Background: the arm of a desk lamp turns all round on a fixed post. This part hangs from the arm's shoulder housing and runs in the post. Heights are from the desk.

Requirements:
- Run in the post's 10 mm bore, which reaches from 6.5 to 47 mm, with little wobble.
- Be held between the two halves of the shoulder housing, which have room for it up to 66 mm, and be pinned there by a 4 mm axle that crosses at 60 mm.
- Carry an O-ring, 8 mm inside and 1.2 mm thick, at 16 mm, as the swivel's brake.
- Carry a 1 mm thick E-clip for an 8 mm groove, just under the post, so that the lamp can be lifted by its arm. The base weighs 39 N.
- Stay clear of the desk.
- Bear 12.4 N·m of tilt, if someone holds the base down.
- 20,000 are needed a year.

A plain pin with two grooves and one hole suits cold heading. The blank is cut and sized from C10C steel, the grooves are rolled, the hole is drilled, and the part is zinc-plated.

At 9.9 mm it has 0.1 mm of play in the bore. It is 63 mm long, from 66 down to 3 mm above the desk. At the post's mouth 12.4 N·m over 95 mm³ gives 130 MPa, which the solid section bears without yielding.

Both grooves have an 8 mm floor. They are 0.95 mm deep, under a tenth of the diameter, which rolling can manage. The lower one is 1.05 mm wide and puts the clip's upper face at 6.2 mm, 0.3 mm below the post. The upper one is 1.6 mm wide; on its floor the O-ring measures 10.4 mm and is squeezed by 0.2 mm a side.

The 4.3 mm cross hole clears the axle. Chamfers of 0.5 mm ease both ends into place.

The model, in CadQuery:

```python
"""Swivel shaft. The origin is on the cross hole, through which the shoulder's axle passes."""

import cadquery as cq

SHAFT_D = 9.9
SHAFT_L = 63
SHAFT_TOP = 6
ECLIP_SEAT_D = 8
ECLIP_T = 1
ECLIP_Z = 5.2
DRAG_SEAT_D = 8
DRAG_GROOVE_W = 1.6
DRAG_Z = 16
SHAFT_GROOVES = (ECLIP_SEAT_D, ECLIP_Z - 0.05, ECLIP_T + 0.05), (DRAG_SEAT_D, DRAG_Z - DRAG_GROOVE_W / 2, DRAG_GROOVE_W)
SHOULDER_Z = 60
AXLE_HOLE_D = 4.3


def washer(outside, bore, thickness):
    return cq.Workplane("XY").circle(outside / 2).circle(bore / 2).extrude(thickness)


shaft = (
    cq.Workplane("XY", origin=(0, 0, SHAFT_TOP - SHAFT_L))
    .circle(SHAFT_D / 2)
    .extrude(SHAFT_L)
    .faces("|Z")
    .edges()
    .chamfer(0.5)
)
for d, z, width in SHAFT_GROOVES:
    shaft = shaft.cut(washer(SHAFT_D + 1, d, width).translate((0, 0, z - SHOULDER_Z)))

axle_hole = cq.Workplane("XZ").circle(AXLE_HOLE_D / 2).extrude(SHAFT_D, both=True)

result = shaft.cut(axle_hole)
```
